Two spindles that turn stators under the winding needles hang in the top plate of a steel stand, and must stand parallel, 315 mm apart. From the midpoint between them, at the height of the walls' tops, each housing is 76 mm across with a 96 mm flange above the plate and four M5 screws on an 86 mm circle that reach 13 mm below the flange; the 16 mm walls are centred on y ±57, with 6 mm pins standing 8 mm up at x −220, y −57 and x 220, y 57, and M6 screws pass down through them at x 0 and ±250. End plates close in at x ±298, cylinders on the front wall's outer face rise 5 mm past its top, pushers sweep 32 mm above the walls, and the wire pulls sideways with 30 N at up to 212 mm; yearly need, 100.

Both spindles take their direction from this plate, so it is milled all over from S235, and both 76 mm seats and the pin holes are cut in one set-up. Turning the plate over between the seats would add an error to their distance and squareness.

It is 15 mm thick, which holds the 13 mm of M5 thread and guides each housing over its full depth. The wire's pull is small beside that: 30 N x 197 mm above the plate is 5.9 N m, or about 49 N on each of two screws.

The plate is 596 x 130 mm, flush with the walls, because the cylinders on the front wall reach up past its lower edge.

The pin holes are blind, 9 mm deep, and keep scraps out. Six M6 heads are sunk 6.5 mm. The plate is plated against rust.

The part in FreeCAD (millimetres):

```python
"""Deck. The origin lies midway between the spindles, 65 mm below the walls' tops, with z up."""

import math

import FreeCAD as App
import Part
from FreeCAD import Vector

UP = Vector(0, 0, 1)
DOWN = Vector(0, 0, -1)
BOTH = (-1, 1)
STATION_PITCH = 315
STATIONS = {"left": -STATION_PITCH / 2, "right": STATION_PITCH / 2}
STAND_IN = 298
STAND_HALF = 65
WALL_T = 16
DECK_Z = 80
DECK_T = 15
CLEAR = {3: 3.4, 4: 4.5, 5: 5.5, 6: 6.6, 8: 9, 10: 11, 12: 13.5}
COUNTERBORE = {3: 6.5, 4: 8, 5: 9.5, 6: 11, 8: 14, 10: 18, 12: 20}
FIT = 0.02


def ring(circle, count, start=45, z=0):
    return polar(circle / 2, [start + k * 360 / count for k in range(count)], z)


def polar(r, angles, z=0):
    return [Vector(r * math.cos(math.radians(a)), r * math.sin(math.radians(a)), z) for a in angles]


def level(points, z):
    return [Vector(p.x, p.y, z) for p in points]


def block(x0, x1, y0, y1, z0, z1):
    return Part.makeBox(x1 - x0, y1 - y0, z1 - z0, Vector(x0, y0, z0))


def bore(part, points, way, d, depth):
    return part.cut([Part.makeCylinder(d / 2, depth, p, way) for p in points])


def cleared(part, points, way, m, depth, sink=0):
    part = bore(part, points, way, CLEAR[m], depth)
    if sink:
        part = bore(part, points, way, COUNTERBORE[m], sink)
    return part


def gathered(places, points):
    """The holes of several copies, in the frame of the piece that takes them."""
    return [at + p for at in places for p in points]


SPINDLES = [Vector(x, 0, 0) for x in STATIONS.values()]
WALL_Y, WALL_TOP = STAND_HALF - WALL_T / 2, DECK_Z - DECK_T
WALL_DOWELS = [Vector(s * 220, s * WALL_Y, 0) for s in BOTH]
DECK_HOLES = [Vector(x, s * WALL_Y, DECK_Z) for x in (-250, 0, 250) for s in BOTH]
HOUSING_HOLES = ring(86, 4, z=DECK_Z)


def make_deck():
    part = block(-STAND_IN, STAND_IN, -STAND_HALF, STAND_HALF, WALL_TOP, DECK_Z)
    part = bore(part, gathered(SPINDLES, [Vector(0, 0, DECK_Z)]), DOWN, 76, DECK_T)
    part = bore(part, gathered(SPINDLES, HOUSING_HOLES), DOWN, 5, DECK_T)
    part = cleared(part, DECK_HOLES, DOWN, 6, DECK_T, 6.5)
    part = bore(part, level(WALL_DOWELS, WALL_TOP), UP, 6 + FIT, 9)
    return part


result = make_deck()
Part.show(result)
```
